This pinion drives the output gear of a small servo and passes on 0.62 N m at stall, at up to 202 rpm when free, running greased on a fixed, hardened 2 mm pin. From its lower face, which rests on another gear, the output gear's 42 teeth of module 0.4, shifted -0.4, stand at 11 mm centres up to height 3.3; a 2 mm thick wheel that must turn with the pinion occupies 3.6 to 5.6; and a fixed brass thrust face lies at 6.0, in a housing boss 8.2 mm across that the wheel must not touch. Allow 0.15 mm of end float and make 100,000 a year, bearing in mind that we cannot grind a 2 mm bore.

The centres leave 13 teeth for the pinion. At 2.6 mm pitch radius they carry about 240 N over 3.3 mm, roughly 600 MPa at the root, so it is hobbed in 42CrMo4 and hardened. A +0.4 shift matches the gear and avoids undercut.

The teeth run on through the wheel's place, turned down there from 6.3 to 5.2 mm. These shortened teeth key the wheel, and the step at 3.6 mm is its stop. Shared among 13 teeth, the torque puts about 20 N on each.

Above the wheel a plain 4 mm hub rises to 5.85 mm. It takes the end thrust on the brass face and leaves the 0.15 mm float; without it the wheel itself would rub on the boss.

The bore is reamed to 2.03 mm before hardening, since it cannot be ground. That leaves 1.2 mm of steel under the tooth roots.

CAD program (CadQuery, mm):

```python
"""Pinion C."""

import math
import cadquery as cq

EDGE_R = 0.2
PIN_BOSS_Z = 36.5
STAGE_4 = (0.4, 13, 42)  # gear C to the output
PRESSURE_ANGLE, SHIFT, BACKLASH = 20, 0.4, 0.02  # pinions are shifted out, wheels in
A_Z = 27.6
A_PINION_L = 2.9
END_FLOAT = 0.15  # of each gear, so that the case screws put no load on gears or bearings
GEAR_TOP = PIN_BOSS_Z - END_FLOAT
C_Z, C_WHEEL_Z, C_FACE, C_STUB_D = A_Z + A_PINION_L, 34.1, 2, 5.2
C_HUB_D = 4  # takes the end thrust, and keeps wheel C off the top case
BORE_LEAD_IN = 0.1
CENTRE_PIN_D = 2
GEAR_PLAY = 0.03


def tip_diameter(module, teeth, shift):
    return module * (teeth + 2 + 2 * shift)


def root_diameter(module, teeth, shift):
    return module * (teeth - 2.5 + 2 * shift)


def tooth_outline(module, teeth, shift):
    """Involute teeth, the first on +X."""
    alpha = math.radians(PRESSURE_ANGLE)
    base = module * teeth * math.cos(alpha) / 2
    tip = tip_diameter(module, teeth, shift) / 2
    root = root_diameter(module, teeth, shift) / 2
    thickness = module * (math.pi / 2 + 2 * shift * math.tan(alpha)) - BACKLASH

    def polar(radius, angle):
        return radius * math.cos(angle), radius * math.sin(angle)

    def flank(radius, middle, side):
        roll = math.acos(min(base / radius, 1))
        turn = middle + side * (thickness / (module * teeth) + math.tan(alpha) - alpha - math.tan(roll) + roll)
        return polar(radius, turn)

    pitch = 2 * math.pi / teeth
    half_way = (base + tip) / 2
    outline = cq.Workplane("XY").moveTo(*flank(root, 0, -1))
    for middle in (k * pitch for k in range(teeth)):
        outline = (
            outline.lineTo(*flank(base, middle, -1))
            .threePointArc(flank(half_way, middle, -1), flank(tip, middle, -1))
            .threePointArc(polar(tip, middle), flank(tip, middle, 1))
            .threePointArc(flank(half_way, middle, 1), flank(base, middle, 1))
            .lineTo(*flank(root, middle, 1))
            .threePointArc(polar(root, middle + pitch / 2), flank(root, middle + pitch, -1))
        )
    return outline.close()


def turned(*corners):
    """A half section from (diameter, height) corners, revolved about Z."""
    return cq.Workplane("XZ").polyline([(d / 2, z) for d, z in corners]).close().revolve(360, (0, 0), (0, 1))


def through_hole(d, length):
    """A reamed bore from z = 0 to length, with a lead-in at z = 0."""
    return turned((0, 0), (d + 2 * BORE_LEAD_IN, 0), (d, BORE_LEAD_IN), (d, length), (0, length))


def pinion(stage, teeth_l, length, pin_d, stub_d, shoulder):
    """A pinion on z = 0. Above the shoulder its teeth are turned down to stub_d for its wheel; above them it ends in a plain hub"""
    module, teeth, _ = stage
    outside = tip_diameter(module, teeth, SHIFT) + 1
    seat = turned((stub_d - 2 * EDGE_R, teeth_l), (stub_d, teeth_l - EDGE_R),
                  (stub_d, shoulder), (outside, shoulder), (outside, teeth_l))
    hub = cq.Workplane("XY").circle(C_HUB_D / 2).extrude(length)
    return (
        tooth_outline(module, teeth, SHIFT)
        .extrude(teeth_l)
        .cut(seat)
        .union(hub)
        .cut(through_hole(pin_d + GEAR_PLAY, length))
    )


shoulder = C_WHEEL_Z - C_Z
result = pinion(STAGE_4, shoulder + C_FACE, GEAR_TOP - C_Z, CENTRE_PIN_D, C_STUB_D, shoulder)
```
